When the user lets go of these pliers, a spring has to push the handles apart and so shut the jaws. It hooks into a 2.5 mm hole in each lever, where the steel is 2.5 mm thick.

With the pivot as datum and x along the centre line, the holes are at (19.3, ±24.0) mm with the jaws shut and at (26.5, ±15.6) mm fully squeezed. Give at least 50 N mm about the pivot when shut, and no more than 300 N mm when squeezed. The handles' sleeves begin 30 mm along each lever and stand up to 2.65 mm from the middle plane. At full squeeze they leave a gap of about 12.5 mm at x = 64.

No extra fasteners, please, and it mustn't drop out. Oil and damp are normal. We'll need 100,000 a year.

A torsion spring that floats between the handles needs only its own ends to hold it. It is 1.3 mm wire in 301 stainless, which needs no plating, made in one pass on a wire former.

The coil is 9.9 mm outside, so it passes the 12.5 mm gap, and has four whole turns at an index of 8.6/1.3 = 6.6. The legs leave it 3.5 mm above and below the middle plane, so the wire clears the sleeves by 0.2 mm. Each leg is kinked by 30° on its way to its hole.

Free, the legs stand 42° wider than when fitted. Squeezing closes them about 27° more. I estimate 75 N mm about the pivot when shut and 148 N mm when squeezed, with about 1,100 MPa in the wire; both are to be tested. The ends enter from opposite faces and are bent over, with their tips on the far face, so they can't slip out.

The model, in CadQuery:

```python
"""Spring. As fitted, or with its ends still straight, as they go through the levers.

The origin is the middle of the coil, 52.5 mm from the pivot along x with the jaws shut.
"""

import math
import cadquery as cq

REST = 13  # each handle's angle off the centre line, jaws shut
LEVER_T = 2.5
HOOK_AT = (24.2, 19)
HOOK_HOLE = 2.5
WIRE_D, COIL_R, COIL_X = 1.3, 4.3, 52.5
LEG_ANGLE, KINK_ANGLE, KINK_R = 16, 30, 3
CRANK_R, TAIL_R, TAIL_L = 2.6, 1.6, 7.2  # each end dips through its lever, and is bent over the hole's edge
TAIL_Z, TIP_Z = -2.55, -(LEVER_T + WIRE_D) / 2  # the tail's tip lies on the far face
COIL_TURNS = 4  # whole turns
LEG_Z = 3.5  # the legs clear the grips
END_L = LEG_Z - CRANK_R - TAIL_Z + TAIL_L - TAIL_R * (2 - math.pi / 2)
COIL_ANGLE = 360 * COIL_TURNS + 180 - 2 * LEG_ANGLE
COIL_PITCH = 2 * LEG_Z * 360 / COIL_ANGLE


def turned(x, y, angle):
    """The vector (x, y), turned about Z."""
    c, s = math.cos(math.radians(angle)), math.sin(math.radians(angle))
    return cq.Vector(x * c - y * s, x * s + y * c, 0)


def spring_leg():
    """Corners of the front leg: coil, kink, hook above the lever, hook below it, tip."""
    first = turned(-1, 0, -LEG_ANGLE)
    second = turned(-1, 0, -LEG_ANGLE - KINK_ANGLE)
    coil = turned(0, COIL_R, -LEG_ANGLE) + cq.Vector(0, 0, LEG_Z)
    hook = turned(*HOOK_AT, REST) + cq.Vector(-COIL_X, (HOOK_HOLE - WIRE_D) / 2, LEG_Z)  # on the hole's outer side
    kink = coil + first * ((hook - coil).cross(second).z / first.cross(second).z)
    below = cq.Vector(hook.x, hook.y, TAIL_Z)
    return coil, kink, hook, below, below + second * TAIL_L + cq.Vector(0, 0, TIP_Z - TAIL_Z)


fitted = True

coil, kink, hook, below, tip = spring_leg()
way, down = (hook - kink).normalized(), cq.Vector(0, 0, -1)
origin, x_axis, z_axis = cq.Vector(0, 0, 0), cq.Vector(1, 0, 0), cq.Vector(0, 0, 1)
turns = cq.Wire.makeHelix(COIL_PITCH, 2 * LEG_Z, COIL_R, center=cq.Vector(0, 0, -LEG_Z)).rotate(
    origin, z_axis, LEG_ANGLE - 90
)

crank = hook - way * CRANK_R
hole = hook + down * CRANK_R
end = [hole, below, tip] if fitted else [hole, hole + down * END_L]
leg = [
    *cq.Wire.makePolygon([coil, kink, crank]).fillet(KINK_R).Edges(),
    cq.Edge.makeTangentArc(crank, way, hole),
    *cq.Wire.makePolygon(end).fillet(TAIL_R).Edges(),
]
path = cq.Wire.assembleEdges([*leg, *turns.Edges(), *[e.rotate(origin, x_axis, 180) for e in leg]])

result = (
    cq.Workplane(cq.Plane(origin=end[-1], normal=end[-1] - end[-2]))
    .circle(WIRE_D / 2)
    .sweep(path, transition="transformed")
)
```
